The gripping head of a panel loader hangs under a ram. Its frame has two long side members, and you are to design the piece that ties them together. One design should serve at all four places.

The side members are 350 mm apart, face to face, and 80 mm high. Each has two screw holes for M8 at either end of your part, 20 mm above and below mid-height. The screws reach 15 to 16 mm into it.

Two of the four pieces hang from the ram's foot by M8 screws from above, at 50 and 140 mm either side of the middle. Air valves and a receiver are fixed to their sides, and we may want to move the valves later.

In normal work such a piece carries 0.8 kN. A crash into an end stop adds 1.8 kN up at one end and down at the other. Every kilogram here loads the lift motor. The yearly number is 160.

Light weight and room for later changes both point to slotted aluminium profile. I take the 40 x 80 section with 8 mm slots, in 6063-T6, standing on edge so that it is level with the side members above and below.

It is sawn to 350 mm. Its two cores lie 20 mm above and below the middle, in line with the screws. Each is tapped M8, 20 mm deep, at both ends, so the screws have room at the bottom.

In a stop, the end that is pushed down carries 1.8 kN and half of the normal 0.8 kN. These 2.2 kN at 35 mm beyond the outer ram screw bend the profile by only 77 N m. Stiff end joints matter more than strength, and two screws 40 mm apart in height keep each joint from turning.

The slot on top takes nuts for the ram's foot. The side slots take those for valves and receiver, and the valves can slide along. So no holes are drilled across the profile, and the four pieces are alike.

The model, in FreeCAD:

```python
"""Cross member."""

import FreeCAD as App
import Part
from FreeCAD import Vector

SIDES = (-1, 1)
TAP_DRILL = {4: 3.3, 5: 4.2, 6: 5, 8: 6.8, 10: 8.5, 12: 10.2, 16: 14, 24: 21}
PROFILE_W, PROFILE_H, PROFILE_R = 40, 80, 3
GROOVE = [(4, 0), (4, 4.5), (10, 4.5), (10, 7), (4.8, 12.2)]  # half width and depth: slot 8 of the 40 series
LONG_X = 195
CROSS_L = 2 * LONG_X - PROFILE_W
CORES = (-PROFILE_W / 2, PROFILE_W / 2)
CORE_THREAD = 20
X = Vector(1, 0, 0)


def outline(corners, length):
    """A bar along x with a polygon section, its corners given as (y, z)."""
    points = [Vector(-length / 2, y, z) for y, z in corners]
    return Part.Face(Part.makePolygon(points + points[:1])).extrude(X * length)


def rounded_bar(length, width, height, radius, y=0, z=0):
    """A bar along x with a rounded rectangle as section, centred on (y, z)."""
    bar = Part.makeBox(length, width, height, Vector(-length / 2, y - width / 2, z - height / 2))
    edges = [e for e in bar.Edges if e.BoundBox.XLength > length / 2]
    return bar.makeFillet(radius, edges)


def groove(length, y, z, angle):
    """A T-slot along x; (y, z) is the middle of its mouth, which opens toward +z before it is turned."""
    slot = outline([(w, -d) for w, d in GROOVE] + [(-w, -d) for w, d in GROOVE[::-1]], length)
    slot.rotate(Vector(0, 0, 0), X, angle)
    slot.translate(Vector(0, y, z))
    return slot


def profile(length):
    """Slotted profile 40 x 80."""
    cuts = [groove(length, 0, s * PROFILE_H / 2, 90 - s * 90) for s in SIDES]
    cuts += [groove(length, s * PROFILE_W / 2, z, -s * 90) for s in SIDES for z in CORES]
    void = [(17, 7), (11.5, 7), (5.5, 13), (-5.5, 13), (-11.5, 7), (-17, 7)]
    cuts.append(outline(void + [(-y, -z) for y, z in void], length))
    for sy in SIDES:
        for sz in SIDES:
            cuts.append(rounded_bar(length, 5, 5, 1, sy * (PROFILE_W - 10) / 2, sz * (PROFILE_H - 10) / 2))
    cuts += [Part.makeCylinder(TAP_DRILL[8] / 2, length, Vector(-length / 2, 0, z), X) for z in CORES]
    return rounded_bar(length, PROFILE_W, PROFILE_H, PROFILE_R).cut(cuts)


def member(length):
    threads = [
        Part.makeCylinder(8 / 2, CORE_THREAD, Vector(s * length / 2, 0, z), X * -s)
        for s in SIDES
        for z in CORES
    ]
    return profile(length).cut(threads)


def make_cross_member():
    return member(CROSS_L)


result = make_cross_member()
Part.show(result)
```
